Background: the hob spindle of a gear hobbing machine carries its drive gear behind the rear bearing pair. One nut clamps bearing, gear and flywheel in a row, and something has to hold the gear at its distance.

Needed, measured along the spindle from the bearing's rear face:
- The bearing's inner ring is 90 mm in bore and 106 mm outside; its outer ring mustn't be touched.
- The gear's front face lies at 32 mm.
- The spindle is 90 mm in diameter up to 30 mm, then steps down to the gear's seat.
- Allow for 50 kN of clamping force. Any tilt passes straight into the bearing.
- It turns at up to 500 r/min in gear oil.
- 12 a year.

What matters here is parallel ends, because the nut presses any error into the bearing's inner ring. So it is a plain ring, turned and parted from C45 tube, with both ends ground parallel at 32 mm.

The bore is 90.2 mm. It slides over the 90 mm spindle with 0.1 mm all round and leaves the locating to the end faces. The outside is 104 mm, just under the inner ring's 106, so it bears on nearly the full face of that ring and can't reach the outer one.

With a 0.3 mm chamfer on the outer edges, about 2,000 mm² of end face carries the load: 50 kN gives 25 N/mm². C45 takes that without hardening. It needs no key, as the clamping force makes it turn with the spindle.

CAD program (FreeCAD, mm):

```python
"""Gear spacer."""

import FreeCAD as App
import Part
from FreeCAD import Vector

BULL_Z = (380, 440)
BEARINGS = {6208: (40, 80, 18), 32010: (50, 80, 20), "NU310": (50, 110, 27), 7018: (90, 140, 24), 7312: (60, 130, 31)}


def make_ring(hole, d, length, lead=0.3):
    """A plain sleeve, spacer or bush."""
    body = Part.makeCylinder(d / 2, length)
    rims = [e for e in body.Edges if isinstance(e.Curve, Part.Circle)]
    body = body.makeChamfer(lead, rims)
    bore = Part.makeCylinder(hole / 2, length + 2, Vector(0, 0, -1))
    return body.cut(bore)


SPINDLE_BEARINGS = (62, 86, 300, 324)

result = make_ring(90.2, 104, BULL_Z[0] - SPINDLE_BEARINGS[3] - BEARINGS[7018][2])
Part.show(result)
```
